- Job: closes the top of a folded steel frame and carries the hydraulic rotator from which a felling head hangs.
- Datum: rotator axis, at the plate's top face.
- Rotator above: 186 mm flange; 60 mm spigot, 8 long; six M16 threads, 25 deep, on a 150 circle, two of them on the cross axis.
- Frame walls around it: sides 183.5 left and right; front 92.5 ahead. Facets at 45 degrees join them, from 79 off centre at the front to 12 behind the axis at the sides. Inside bend radius 22.
- Upright wall below the rear edge, its front face 201 behind the axis.
- Two cylinder lugs below, 28.6 to 44.5 either side of centre, 86 to 201 behind. Their 72 kN pull goes mainly into the upright wall.
- A cover needs two M8 threads, 70 either side, 178 behind.
- Load: 6 kN hanging, 1.7 kNm of turning torque.
- Outdoors, wet; 150 a year.

The plate has to seat a rotator flat and pass its load to the walls round it, so a single laser-cut S355 plate does the job, welded in along its edges and painted.

It is 19 mm thick. With 6 kN hung in the middle of a 367 mm span, the bending moment is 0.55 kNm, and across the spigot hole that gives about 40 MPa. The thickness also leaves 21 mm of a 40 mm M16 screw in the rotator's thread.

The outline follows the frame's inside with 0.2 mm a side, and its front corners are rounded to 22 mm so that they sit in the bends. The rear edge ends 2 mm over the upright wall, which leaves a step for the weld. The rotator's flange reaches 93 mm ahead, just over the front seam, so the front edge is welded from below only: a bead on top would tip the rotator.

The spigot hole is 60.4 mm and centres the rotator; six 17.5 mm holes take the screws from below. The two cover threads are tapped after welding.

The part in OpenSCAD (millimetres):

```openscad
// Top plate. z = 0 is its underside; the rotator's axis stands at x = 0, y = ROTATOR_Y, and +y points to the rear.

$fn = 96;

T10 = 9.53;
T19 = 19.05;
BEND_R = 22;
FIT_UP = 0.2;  // gap a side at tabs, spigots and let-in plates
CLEARANCE_HOLE_16 = 17.5;
FRAME_X = 193;
NOSE_Y = -60;
NOSE_CHAMFER = 110;
TOP_PLATE_END = 243;
COVER_SCREW_X = 70;
COVER_SCREW_Y = 220;
ROTATOR_Y = 42;
ROTATOR_PCD = 150;
ROTATOR_SPIGOT = 60;

NOSE_HALF = FRAME_X - NOSE_CHAMFER;

wall = T10 + FIT_UP;
slide = wall * tan(22.5);
bend_setback = BEND_R * tan(22.5);
eps = 0.01;

module outline() {
    half_width = FRAME_X - wall;
    side_y = NOSE_Y + NOSE_CHAMFER + slide + bend_setback;

    hull() {
        translate([-half_width, side_y])
            square([2 * half_width, TOP_PLATE_END + 2 - side_y]);
        for (side = [-1, 1]) {
            translate([side * (half_width - BEND_R), side_y])
                circle(r = BEND_R);
            translate([side * (NOSE_HALF - slide - bend_setback), NOSE_Y + wall + BEND_R])
                circle(r = BEND_R);
        }
    }
}

module hole(r) {
    translate([0, 0, -eps])
        cylinder(r = r, h = T19 + 2 * eps);
}

difference() {
    linear_extrude(T19)
        outline();

    translate([0, ROTATOR_Y, 0]) {
        hole(ROTATOR_SPIGOT / 2 + FIT_UP);
        for (k = [0:5])
            rotate([0, 0, 60 * k])
                translate([ROTATOR_PCD / 2, 0, 0])
                    hole(CLEARANCE_HOLE_16 / 2);
    }

    for (side = [-1, 1])
        translate([side * COVER_SCREW_X, COVER_SCREW_Y, 0])
            hole(4);
}
```
